Current-transformer cables cross our high-voltage housing along its left wall. They need an earthed trough there.

Datum: on the wall's inner face, midway from front to rear, level with the undersides of two roof troughs. These are 60 mm wide, centred 670 mm to the front and rear, and begin 64 mm from the wall.

Three 10.6 mm cables arrive from the rear trough and run forward; three more join at the front. All six then bend down, at a 65 mm radius, into a 60 mm square riser. It stands against the wall, centred 800 mm forward, with its top 19 mm below the datum. The cables weigh 0.2 kg/m each and must be tied down.

The wall is painted steel sheet, coated after welding. Vents end 24 mm below the datum. Rivet heads, 10.5 mm wide and 3.6 mm high, stand out 17 mm above it, 717 mm to the front and rear. 300 a year.

Welded to the earthed wall, a steel trough is earthed along its whole length. The cables weigh little, so 1.5 mm S235 will do, laser-cut, folded and powder coated with the wall.

The trough is 1610 mm long and 60 mm wide, which keeps it inside the roof troughs' ends. Its lip is 36 mm high, above the 23 mm bundle of three cables. The lip is only 1280 mm long: it stops 640 mm from the middle at both ends, exactly where the roof troughs begin, so the cables enter without climbing over an edge. The back is 56 mm high and leaves a strip above the lip for spot welds.

From 740 mm forward the floor is cut away, but for 10 mm along the wall. There the 65 mm bend into the riser begins.

Ten pairs of slots, most of them 147 mm apart, take cable ties without any added parts. Two 16 mm holes in the back clear the rivet heads, so the trough lies flat on the wall.

CAD program (FreeCAD, mm):

```python
"""Wall wireway. Its back on x = 0; the cables come in past the ends of its lip, and drop past the end of its floor into the riser."""

import math
import FreeCAD as App
import Part
from FreeCAD import Vector

X, Y, Z = Vector(1, 0, 0), Vector(0, 1, 0), Vector(0, 0, 1)
BOTH = (-1, 1)


def spaced(count, pitch):
    return [(k - (count - 1) / 2) * pitch for k in range(count)]


HOOD_HALF = 700
HOOD_Z = 1936
HOOD_RIVETS = [(s * (HOOD_HALF + 17), z) for s in BOTH for z in (40, 270)]
LIGHT_T = 1.5
WIREWAY_W = 60
WIREWAY_H = 36
WIREWAY_Y = 670
WIREWAY_Z = 2189
WALL_WIREWAY_L = 1610
RISER_Y = -800
TIE_SLOT, TIE_BRIDGE = (9, 4), 12  # a pair of slots for a cable tie, and from one to the other
WALL_TIES = [*spaced(9, -147), -722]
WIREWAY_DROP = RISER_Y + 60


def folded(x, width, height, t, r, half):
    """A sheet bent up at x, from -half to half along y; its floor runs from x by width, which may be negative."""
    side = math.copysign(1, width)
    width = abs(width)
    bend = r + t
    k = math.sqrt(0.5)

    def p(u, z):
        return Vector(x + side * u, -half, z)

    edges = [
        Part.LineSegment(p(0, height), p(0, bend)),
        Part.Arc(p(0, bend), p(bend - bend * k, bend - bend * k), p(bend, 0)),
        Part.LineSegment(p(bend, 0), p(width, 0)),
        Part.LineSegment(p(width, 0), p(width, t)),
        Part.LineSegment(p(width, t), p(bend, t)),
        Part.Arc(p(bend, t), p(bend - r * k, bend - r * k), p(t, bend)),
        Part.LineSegment(p(t, bend), p(t, height)),
        Part.LineSegment(p(t, height), p(0, height)),
    ]
    section = Part.Face(Part.Wire([edge.toShape() for edge in edges]))
    return section.extrude(Y * (2 * half))


def tie_slots(x, y, t):
    """Two slots through the floor, with a bridge between them at (x, y); the loom runs along y."""
    length, width = TIE_SLOT
    r = width / 2
    h = length / 2 - r
    slots = []
    for s in BOTH:
        c = Vector(x + s * TIE_BRIDGE / 2, y, 0)
        a, b = c + Vector(r, -h, 0), c + Vector(r, h, 0)
        d, e = c + Vector(-r, h, 0), c + Vector(-r, -h, 0)
        edges = [
            Part.LineSegment(a, b),
            Part.Arc(b, c + Vector(0, h + r, 0), d),
            Part.LineSegment(d, e),
            Part.Arc(e, c + Vector(0, -h - r, 0), a),
        ]
        slots.append(Part.Face(Part.Wire([edge.toShape() for edge in edges])).extrude(Z * t))
    return slots


back = folded(0, WIREWAY_W - 2 * LIGHT_T, WIREWAY_H + 20, LIGHT_T, LIGHT_T, WALL_WIREWAY_L / 2)
lip = folded(WIREWAY_W, -WIREWAY_W / 2, WIREWAY_H, LIGHT_T, LIGHT_T, WIREWAY_Y - WIREWAY_W / 2)
piece = back.fuse(lip).removeSplitter()

drop = Part.makeBox(WIREWAY_W, 3 * WIREWAY_W, LIGHT_T, Vector(10, WIREWAY_DROP - 3 * WIREWAY_W, 0))
drop = drop.makeFillet(6, [e for e in drop.Edges if e.BoundBox.ZLength > LIGHT_T / 2])

cutters = [drop]
for y in WALL_TIES:
    cutters += tie_slots(WIREWAY_W / 2, y, LIGHT_T)
for y, z in HOOD_RIVETS[1::2]:
    cutters.append(Part.makeCylinder(16 / 2, 3 * LIGHT_T, Vector(-LIGHT_T, y, HOOD_Z + z - WIREWAY_Z), X))

result = piece.cut(cutters).removeSplitter()
Part.show(result)
```
